The moving half of a car's upper ball joint, fixed in the steering knuckle. Heights are from the ball's centre; the knuckle is below.

- Socket: a 27 mm spherical seat, with its roof at 14. The ball may be pushed up 0.4 mm.
- The seat's mouth is a round of 2.5 mm radius, centred 14.2 from the axis at -7.3, and 23.4 across at its narrowest. It is fitted from below, over the finished part.
- Tilt at least 22 degrees every way, with endless turning.
- Knuckle: upper face at -20.5, 19 thick, with a 1:6 tapered hole, 17 wide at the top. Nut M12 x 1.25, 12 high, 61 N m; the part must not spin meanwhile.
- A rubber collar, 15.8 in bore, seals just above the knuckle and must not creep upward.
- 6.7 kN sideways at the ball, 2 kN axially.
- 20,000 a year.

The ball needs a hard skin and the neck a tough core, so the steel is 16MnCr5, case-hardened on ball and neck. It is cold headed, with a rolled thread, a turned neck and a ground ball, then phosphated.

- **Ball:** 26.94 mm, with a flat on top at 13. Even tilted and pushed up 0.4 mm, it stays 0.1 mm below the roof.
- **Neck:** 14.5 mm, which allows 25 degrees. Bending is 6,700 x 12.7 / 299 = 285 MPa. Its 2.5 mm rounds match the mouth, which nests in them at full tilt.
- **Collar seat:** 17 mm, under a 20 mm shoulder that stops the rubber from climbing and still passes the 23.4 mm mouth.
- **Taper:** 17 to 15 mm over 12 mm.
- **Thread:** it starts 3 mm inside the knuckle, so the nut can draw the taper fully home.
- **Tip:** a hexagon, 8 mm across flats, holds the stud until the taper grips.

CAD program (FreeCAD, mm):

```python
"""Ball stud."""

import FreeCAD as App
import Part
from FreeCAD import Vector
from math import cos, hypot, radians, sin, sqrt, tan

BALL_Z = 60.5  # ball's centre above the stud's tip
SEAT_D = 27
PLAY = 0.06  # comes off the ball; the seat closes by 0.02 of it when its mouth is pressed into the socket
BALL_D = SEAT_D - PLAY
POLE_Z = 13  # flat on top of the ball
NECK_D, NECK_R, NECK_Z = 14.5, 2.5, -14.5
SHANK_D, SHANK_Z = 17, -16.2  # the boot's collar runs here
STOP_D, STOP_H, STOP_R = 20, 0.7, 0.4  # shoulder that keeps the collar out of the neck
TAPER_D, TAPER_Z, TAPER = 15, -32.5, 6  # small end of the 1:6 taper for the knuckle
TAPER_TOP = TAPER_Z + (SHANK_D - TAPER_D) * TAPER
STUD_D = 12
RUNOUT_D, RUNOUT_Z, BLEND_R, STUD_THREAD_Z = 11.1, -35, 1.5, -36.5
TIP_AF, TIP_L, TIP_LEAD = 8, 5, 1.2  # hexagon for an 8 mm spanner


def polyline(points):
    """The edges through points given as radius and height."""
    return Part.makePolygon([Vector(r, 0, z) for r, z in points]).Edges


def revolved(edges):
    """The body that a closed outline sweeps around the Z axis."""
    return Part.Face(Part.Wire(edges)).revolve(Vector(0, 0, 0), Vector(0, 0, 1), 360)


def corner(body, r, z):
    """The round edge of a body that lies nearest to a radius and a height."""
    circles = [e for e in body.Edges if isinstance(e.Curve, Part.Circle)]
    return min(circles, key=lambda e: hypot(e.Curve.Radius - r, e.Curve.Center.z - z))


def hexagon(across, height, reach=0.57):
    """A hexagon for a spanner, its corners bevelled at 30 degrees."""
    face, corners = 0.48 * across, reach * across
    drop = (corners - face) * tan(radians(30))
    bevel = revolved(polyline([
        (0, 0), (face, 0), (corners, drop), (corners, height - drop), (face, height), (0, height), (0, 0),
    ]))
    r = across / 2 / cos(radians(30))
    points = [Vector(r * cos(radians(60 * i)), r * sin(radians(60 * i)), 0) for i in range(6)]
    prism = Part.Face(Part.makePolygon(points + points[:1])).extrude(Vector(0, 0, height))
    return prism.common(bevel)


ball, tip = BALL_D / 2, TIP_L - BALL_Z
neck_top = -sqrt(ball**2 - NECK_D**2 / 4)  # where the neck meets the ball
pole_r = sqrt(ball**2 - POLE_Z**2)

outline = polyline([
    (0, tip), (STUD_D / 2 - TIP_LEAD, tip), (STUD_D / 2, tip + TIP_LEAD), (STUD_D / 2, STUD_THREAD_Z),
    (RUNOUT_D / 2, STUD_THREAD_Z), (RUNOUT_D / 2, RUNOUT_Z), (TAPER_D / 2, TAPER_Z), (SHANK_D / 2, TAPER_TOP),
    (SHANK_D / 2, SHANK_Z), (STOP_D / 2, SHANK_Z), (STOP_D / 2, SHANK_Z + STOP_H),
    (NECK_D / 2, NECK_Z), (NECK_D / 2, neck_top),
])
outline.append(Part.Arc(Vector(NECK_D / 2, 0, neck_top), Vector(ball, 0, 0), Vector(pole_r, 0, POLE_Z)).toShape())
outline += polyline([(pole_r, POLE_Z), (0, POLE_Z), (0, tip)])

stud = revolved(outline)
stud = stud.makeFillet(NECK_R, [corner(stud, NECK_D / 2, neck_top), corner(stud, NECK_D / 2, NECK_Z)])
stud = stud.makeFillet(BLEND_R, [corner(stud, RUNOUT_D / 2, RUNOUT_Z), corner(stud, TAPER_D / 2, TAPER_Z)])
stud = stud.makeFillet(STOP_R, [corner(stud, SHANK_D / 2, SHANK_Z), corner(stud, STOP_D / 2, SHANK_Z)])

result = stud.fuse(hexagon(TIP_AF, TIP_L + TIP_LEAD, reach=0.6).translated(Vector(0, 0, -BALL_Z)))
Part.show(result)
```
